Close the gaps in a laboratory machine's key panel against splashes and ethanol wipes. We need 1,200 a year.

The part is glued to the back of a flat frame, inside a 287 x 87 mm window with 3.5 mm corners. Datum is the frame's centre, x to the right, y up.

- Six oval keys, 21 x 14, at y = -26, x = -114 to 53.5 in steps of 33.5.
- Three oval keys, 25 x 16, at x = 126, y = 28, 1 and -26.
- Knob, 29 across, at (92, 4).
- Display window, 198 x 14, at (-30, 5.5). Its housing reaches 5 mm further all round and stops 1 mm behind the frame.
- Eight round bosses, 6.2 across, at x = -132, -64, 36 and 106, y = ±37.

Keys and knob have 1.3 mm brims that rest 1.5 mm behind the frame. Keys move 0.5 mm away from it under 3 N. The frame's own openings leave 0.3 mm round each key.

The part has to fill 1.5 mm behind the frame and give way where the display's housing leaves only 1 mm. Soft closed-cell foam, 1.5 mm thick, does both: the brims just touch it, and the display squeezes it by a third. Open cells would soak up the splashes and pass them on.

The openings for keys and knob have exactly the sizes of what passes through, with no play added, so the foam covers the gap that the frame leaves. The glue has to run right round each opening, or liquid creeps between foam and frame. The display's opening is the size of its window. The brims close on its rear face whenever a key is at rest.

The outline is 286 x 86 mm, half a millimetre inside the window on each side. Eight 6.2 mm holes fit round the bosses and locate the sheet. The narrowest strip, between a boss and the long edge, is 2.9 mm.

Everything is one flat outline with through holes, so a steel-rule die cuts it in one stroke.

The model, in CadQuery:

```python
"""Panel gasket."""

import cadquery as cq

KEY = (21, 14)
WIDE_KEY = (25, 16)
PANEL_GASKET_T = 1.5
KEYS = [(-114 + 33.5 * i, -26) for i in range(6)]
WIDE_KEYS = [(126, 28 - 27 * i) for i in range(3)]
DISPLAY_AT, DISPLAY, KNOB_AT, KNOB_D = (-30, 5.5), (198, 14), (92, 4), 29
CONTROL_BOARD = (284, 84)
PANEL_WINDOW = (CONTROL_BOARD[0] + 3, CONTROL_BOARD[1] + 3)
BOSSES = [(x, y) for x in (-132, -64, 36, 106) for y in (-37, 37)]


def oval(w, h):
    """Four arcs: two flanks and two ends."""
    end = 0.38 * h
    flank = ((w / 2 - end) ** 2 + h * h / 4 - end * end) / (h - 2 * end)
    # where flank and end meet
    x = (w / 2 - end) * flank / (flank - end)
    y = (flank - h / 2) * end / (flank - end)
    return (
        cq.Workplane("XY")
        .moveTo(-x, y)
        .threePointArc((0, h / 2), (x, y))
        .threePointArc((w / 2, 0), (x, -y))
        .threePointArc((0, -h / 2), (-x, -y))
        .threePointArc((-w / 2, 0), (-x, y))
        .close()
    )


gasket = (
    cq.Workplane("XY")
    .rect(*(across - 1 for across in PANEL_WINDOW))
    .extrude(PANEL_GASKET_T)
    .edges("|Z")
    .fillet(3.5)
)

for spots, size in ((KEYS, KEY), (WIDE_KEYS, WIDE_KEY)):
    key = oval(*size).extrude(PANEL_GASKET_T)
    for x, y in spots:
        gasket = gasket.cut(key.translate((x, y, 0)))

display = (
    cq.Workplane("XY")
    .center(*DISPLAY_AT)
    .rect(*DISPLAY)
    .extrude(PANEL_GASKET_T)
    .edges("|Z")
    .fillet(1)
)
knob = cq.Workplane("XY").center(*KNOB_AT).circle(KNOB_D / 2).extrude(PANEL_GASKET_T)
bosses = cq.Workplane("XY").pushPoints(BOSSES).circle(3.1).extrude(PANEL_GASKET_T)

result = gasket.cut(display).cut(knob).cut(bosses)
```
